A rotary feed-through brings air and signals to a robot's tool, and its outer ring must not turn with the tool. Hold it to the wrist. Two pads lie in one plane: a cap on the wrist, 82 mm across, with two M4 threads 20 mm to each side of its centre, along the line to the feed-through, and with the 7.6 mm heads of its own four M4 screws standing on it, on a 68 mm circle at 45 degrees to that line; and the ring's pad, which starts 109 mm from that centre. The ring's pad has a round inlet, 25 mm across, sticking out at 124 mm, with an M4 thread 18 mm to each side of it, square to the line. The conduit plugged in there may tug with 50 N. Detergent splashes reach the place. The need is 1,000 a year.

Both pads lie in one plane, so a flat strip is enough and nothing needs bending. It is laser-cut from 3.04 mm 5052-H32 sheet, then deburred and painted: the bare metal resists neutral detergent, but alkaline ones attack it.

The strip is 167 mm long and widens from 24 mm at the wrist to 52 mm at the ring. Its narrow end passes between the screw heads on the cap with 3.8 mm to spare. The wide end makes room for the inlet's 25.5 mm hole with a screw on each side: 3 mm of metal remain between the holes and about 4.5 mm outside them.

A sideways tug of 50 N at 124 mm is 6.2 N m about the cap's centre. The two screws there stand 40 mm apart and take it with 180 and 130 N. At the screw nearer to the ring the strip is 32 mm wide, and the tug bends it with 10 MPa sideways and 123 outwards; the sheet bears 190. The four screw holes are 4.5 mm, which lets the strip settle on both parts without forcing the feed-through.

The model, in build123d:

```python
"""Swivel stay."""

from collections import namedtuple
from build123d import *

Bolts = namedtuple("Bolts", "standard d length axis head face points washer", defaults=[(0, 0)])  # a set of screws: the level under their heads, and the tapped face
BUTTON = "ISO7380"
CLEARANCE = {2.5: 2.9, 3: 3.4, 4: 4.5, 5: 5.5, 6: 6.6, 8: 9, 10: 11, 12: 13.5}


def grid(us, vs):
    return [(u, v) for u in us for v in vs]


WRIST_LENGTH = 100
STAY, STAY_T, STAY_Y = [(-28, -12, 6), (139, -26, 6), (139, 26, 6), (-28, 12, 6)], 3.04, 64
STAY_BOLTS = Bolts(BUTTON, 4, 10, "y", STAY_Y + STAY_T, STAY_Y, grid((-20, 20), (0,)))
SWIVEL_INLET = (WRIST_LENGTH + 24, 0)
SWIVEL_BOLTS = STAY_BOLTS._replace(points=grid((SWIVEL_INLET[0],), (-18, 18)))
STAY_HOLES = [(CLEARANCE[4], STAY_BOLTS.points + SWIVEL_BOLTS.points), (25.5, [SWIVEL_INLET])]


def outline(corners, plane=Plane.XY):
    """A sketch through corners (u, v, radius)."""
    with BuildSketch(plane) as sketch:
        Polygon(*[corner[:2] for corner in corners], align=None)
        for u, v, radius in corners:
            if radius:
                fillet(sketch.vertices().sort_by_distance((u, v, 0))[0], radius)
    return sketch.sketch


def flat_piece(corners, thickness, *holes):
    """A plate on z = 0; holes are (diameter, points)."""
    with BuildPart() as plate:
        with BuildSketch():
            add(outline(corners))
            for d, points in holes:
                with Locations(*points):
                    Circle(d / 2, mode=Mode.SUBTRACT)
        extrude(amount=thickness)
    return plate.part


result = flat_piece(STAY, STAY_T, *STAY_HOLES)
```
